A pocket quadcopter needs a blue painted top cover, the face that the buyer sees.

Positions are from the middle of the body, z from the ground, nose toward -y, in mm.
- It covers a body outline 31 wide, from y -41.2 to 34.9.
- Four arm pivots, 11.7 across and with their tops at z 20, stand out from this outline at (±20, -28) and (±19, 28). The frame is notched there, about 0.1 clear of the cover's edge.
- It stands on two cross members, top face z 20 and 1 thick, at (0, ±24.5). Each has a locating ring of 2.92 bore, and a 1.4 x 4 screw comes up through it.
- A tongue of the frame below reaches z 21.2 near the nose.
- Propellers 45 across turn about (±33.8, -35) and (±32.8, 35). Over the cover their blades come down to z 23.8.
- The product may be 32 high.
- No fastener or dent may show on the outside.
- It takes knocks from falls indoors; the drone weighs 36 g.
- 100,000 a year.

The blades pass over both sides of this cover, so its shape starts from them. The ridge rises to z 26.9 along the middle, and the flanks fall about 4 mm by x 14, which leaves more than 2 mm under the blades. It overhangs the body by at least 0.3 mm all round except at the four arm pivots, so a small mismatch at the joint stays hidden. At the pivots its edge lies in the frame's notches, and a gap of about 0.1 mm shows. Its upper edge is rounded to 0.5 mm.

It is moulded in ABS, which takes paint well, with a skin of 1.2 mm. Only two bosses stand behind the painted face. Each is 2.8 mm at its foot, to enter the locating ring, and takes its screw from below. A thick boss root would draw a sink mark into the paint, so a groove 0.8 mm wide and 0.25 mm deep thins the skin round each one.

CAD program (CadQuery, mm):

```python
"""Canopy."""

import math
import cadquery as cq

CORE_DRAFT = 0.6
NOSE_Y, TAIL_Y, HALF_WIDTH = -41.5, 35.2, 15.8
NOSE_CORNER, NOSE_CORNER_R = (13.6, -37.6), 6.5
TAIL_CORNER, TAIL_CORNER_R = (14.3, 31.8), 10.5
SEAM_Z = 14.8
DECK_Y = 24.5
CANOPY_T, CANOPY_EDGE_R = 1.2, 0.5
CROWN = [(-44, 22.6), (-30, 25.4), (-16, 26.6), (-2, 26.9), (12, 26.6), (26, 25.4), (40, 22.9)]  # y and height of the ridge
FLANK = [(3, 0.5), (6.5, 1.75), (10.5, 3.0), (14, 4.25), (18, 6.2)]  # x and fall from the ridge
CANOPY_BOSS_D = 2.8
BOSS_RELIEF = (0.9, 0.25)
BARREL_Z1 = 20
PILOT_D = 1.1


def lean(height, angle):
    return height * math.tan(math.radians(angle))


def post(radius, z0, z1, x=0, y=0, angle=CORE_DRAFT):
    """A round post or pin that narrows from z0 to z1."""
    return (
        cq.Workplane("XZ")
        .polyline([(0, z0), (radius, z0), (radius - lean(abs(z1 - z0), angle), z1), (0, z1)])
        .close()
        .revolve(360, (0, 0), (0, 1))
        .translate((x, y, 0))
    )


def plan():
    """The cover's outline from above: four arcs and four corner radii."""
    (nx, ny), (tx, ty) = NOSE_CORNER, TAIL_CORNER
    return (
        cq.Sketch()
        .arc((-nx, ny), (0, NOSE_Y), (nx, ny))
        .arc((nx, ny), (HALF_WIDTH, 0), (tx, ty))
        .arc((tx, ty), (0, TAIL_Y), (-tx, ty))
        .arc((-tx, ty), (-HALF_WIDTH, 0), (-nx, ny))
        .assemble()
        .vertices("<Y")
        .fillet(NOSE_CORNER_R)
        .reset()
        .vertices(">Y")
        .fillet(TAIL_CORNER_R)
        .reset()
    )


def crown(upper, lower):
    """What lies between two copies of the canopy's surface, raised by upper and by lower."""
    fall = [(-x, dz) for x, dz in FLANK[::-1]] + [(0, 0)] + FLANK
    sections = []
    for y, z in CROWN:
        top = [(x, z + upper - dz) for x, dz in fall]
        under = [(x, z + lower - dz) for x, dz in fall[::-1]]
        section = (
            cq.Workplane("XZ", origin=(0, y, 0))
            .spline(top)
            .lineTo(*under[0])
            .spline(under[1:], includeCurrent=True)
            .close()
        )
        sections.append(section.val())
    return cq.Workplane(obj=cq.Solid.makeLoft(sections))


canopy = (
    cq.Workplane("XY", origin=(0, 0, SEAM_Z))
    .placeSketch(plan())
    .extrude(20)
    .intersect(crown(0, -CANOPY_T))
    .faces(">Z")
    .edges()
    .fillet(CANOPY_EDGE_R)
)

width, depth = BOSS_RELIEF
above_relief = crown(12, depth - CANOPY_T)
above_boss = crown(12, -CANOPY_T / 2)
for y in (DECK_Y, -DECK_Y):  # screw bosses
    relief = post(CANOPY_BOSS_D / 2 + width, BARREL_Z1, 30, 0, y).cut(above_relief)
    boss = post(CANOPY_BOSS_D / 2, BARREL_Z1, 30, 0, y, -CORE_DRAFT).cut(above_boss)
    pilot = cq.Workplane("XY", origin=(0, y, BARREL_Z1)).circle(PILOT_D / 2).extrude(4.4)
    canopy = canopy.cut(relief).union(boss).cut(pilot)

result = canopy
```
